A toy's scissor tongue shoots out when this piece pushes its second pivot away from a fixed pin. Measure from that pin's axis and the middle plane of the two link layers.
- Travel: 28 mm forward from home, and 1.5 mm more if a child pulls.
- Guides: grooves 2.2 mm high, centred 4.95 mm up, with floors 9.55 mm to each side. They end 9 mm behind the pin, which sets home.
- It holds the moving pivot, a 2.4 mm steel pin, 6 mm ahead at home. The links' tops lie 2.2 mm up.
- A lever's 3 mm pin drives it with up to 7 N, when the tongue is blocked in mid-stroke. At home that pin is 22.6 mm behind. It lies 3.6 to 7 mm to the right and wanders between 10 and 13.6 mm up.
- A fixed finger 2.6 mm wide needs the centre line free behind the pin.
- At home it presses a switch 1 mm ahead, 7.5 mm left, 11 mm up.
- The links must not climb off the fixed pin.

Yearly need: 150,000.

The drive comes from above and from one side, so the danger is jamming. A plate 35 mm long, 18.8 mm wide and 2 mm thick runs in the grooves. The lever's pin pushes up to 14 mm above the links' middle plane, and 7 x 14 / 35 = 2.8 N at the plate's ends holds it level. Acetal slides easily there, and moulding gives every upright feature in one shot.

The plate is slotted from 1 mm ahead of the fixed pin to its rear edge, which lets the finger pass. An arm on the right runs on to the lever and carries a fork, with a rib along its top. The fork stands 15.5 mm up, so the pin stays between its prongs at its highest. The prongs' draft gives the pin its slight play.

A 5.4 mm boss grips the moving pivot over more than 4 mm. A rib under the plate and arm runs just above the links and keeps them on the fixed pin through the whole travel. A tab on the left presses the switch.

The model, in CadQuery:

```python
"""Slider. x runs back, y to the right and z up from the middle plane of the link layers; the fixed pin's axis stands at x = 15, y = 0."""

import math
import cadquery as cq


def polar(start, length, angle):
    return start[0] + length * math.cos(math.radians(angle)), start[1] + length * math.sin(math.radians(angle))


def bearing(start, end):
    return math.degrees(math.atan2(end[1] - start[1], end[0] - start[0]))


DRAFT = 0.6
LEAD_IN = 0.3
EYE_CENTRE, EYE_TOE, EYE_RISE = cq.Vector(48, 33.6, 80), 11, 18
EYE_WAY = cq.Vector(-math.sin(math.radians(EYE_TOE)), math.cos(math.radians(EYE_TOE)), math.tan(math.radians(EYE_RISE))).normalized()
EYE_REACH = EYE_CENTRE.y / EYE_WAY.y  # the toy's eye shaft places the cam's shaft, and that the lever's pivot
EYE_CROSS = EYE_CENTRE - EYE_WAY * EYE_REACH
MODULE = 0.5
OUTPUT_Z = 28
CAM_Z = 60


def apart(*teeth):
    return MODULE * sum(teeth) / 2


TONGUE_ORIGIN, TONGUE_SLOPE, POST_U = (62.5, 54.9), 17, 15  # the lattice hangs on a fixed pin at POST_U
LINK_THICK = 2.2
CELL_IN = 6
CELL_OUT = 34
CELL_PULLED = 35.5
STROKE, FULL_STROKE = CELL_OUT - CELL_IN, CELL_PULLED - CELL_IN
RIVET = 2.4
LATTICE_PIN = 9
SLIDER_V, SLIDER_U, SLIDER_PIN, FORK_Y = (3.95, 5.95), (-11, 24), 3, (3.6, 6.7)
CASE_IN = 9.55
EYE_SHAFT = (EYE_CROSS.x, EYE_CROSS.z)
CAM_SHAFT = polar(EYE_SHAFT, apart(OUTPUT_Z, CAM_Z) - 0.2, 66)
LEVER_APART = 18.2
LEVER_BEARING = 62
LEVER_LONG = 35
LEVER_PIVOT = polar(CAM_SHAFT, LEVER_APART, LEVER_BEARING)
LEVER_LEAN = math.degrees(math.asin(STROKE / 2 / LEVER_LONG))  # each way from square to the slider
LEVER_TIP = polar(LEVER_PIVOT, LEVER_LONG, TONGUE_SLOPE - 90 + LEVER_LEAN)
SLIDER_FORK = math.dist(TONGUE_ORIGIN, LEVER_TIP) * math.cos(math.radians(bearing(TONGUE_ORIGIN, LEVER_TIP) - TONGUE_SLOPE))
FINGER_WIDE = 2.6
HOME_U = 14.6
HOME_V = 11
HOME_PROUD = 0.6
SIDES = (1, -1)


def pad(a, b, root, tip, r=0.4, draft=DRAFT):
    """A pad with rounded corners, between the limits a in x and b in y, that tapers from its root."""
    outline = cq.Sketch().rect(abs(a[1] - a[0]), abs(b[1] - b[0])).vertices().fillet(r)
    return cq.Workplane("XY", origin=(sum(a) / 2, sum(b) / 2, root)).placeSketch(outline).extrude(tip - root, taper=draft)


def rib(u, y, wide, root, tip, draft=DRAFT):
    """A round-ended rib along x, between the end centres u, that tapers from its root."""
    return cq.Workplane("XY", origin=(sum(u) / 2, y, root)).slot2D(u[1] - u[0] + wide, wide).extrude(tip - root, taper=draft)


(low, high), at, arm, end = SLIDER_V, (POST_U - CELL_IN, 0), (FINGER_WIDE / 2 + 0.5, CASE_IN - 1.65), POST_U + FULL_STROKE
pin_end, tab = LATTICE_PIN - LINK_THICK, HOME_U - HOME_PROUD
under = LINK_THICK + 0.15
half = CASE_IN - 0.15
seat = (RIVET - 0.02) / 2

slider = (
    pad(SLIDER_U, (-half, half), low, high, 1, 0)
    .cut(pad((tab, end), (-arm[0] - 1, arm[0]), low - 1, high + 1, 1, 0))  # passes the fixed finger
    .union(pad((0, end), arm, low, high, 1, 0))
    .union(rib((SLIDER_U[0] + 2, end - 1.2), arm[0] + 0.9, 1.6, under, low + 0.1, 0))  # keeps the links on the fixed pin
    .union(rib((tab, SLIDER_FORK - 3), FORK_Y[1] - 1, 1.4, high - 0.1, high + 1.6))
    .union(cq.Workplane("XY", origin=(*at, under)).circle(5.4 / 2).extrude(pin_end + 1.1 - under))
)

# The hole for a pressed-in pin, with a lead-in at its mouth
press_seat = (
    cq.Workplane("XZ", origin=(*at, 0))
    .polyline([(0, under), (seat + LEAD_IN, under), (seat, under + LEAD_IN), (seat, pin_end), (0, pin_end)])
    .close()
    .revolve(360, (0, 0), (0, 1))
)
slider = slider.cut(press_seat)

for way in SIDES:
    slider = slider.union(pad((SLIDER_FORK + way * SLIDER_PIN / 2, SLIDER_FORK + way * 3.9), FORK_Y, high - 0.1, 15.5))
slider = slider.union(pad((tab - 2, tab + 0.05), (-arm[1], -arm[1] + 2.6), high - 0.1, HOME_V + 1.3))  # presses the home switch

result = slider
```
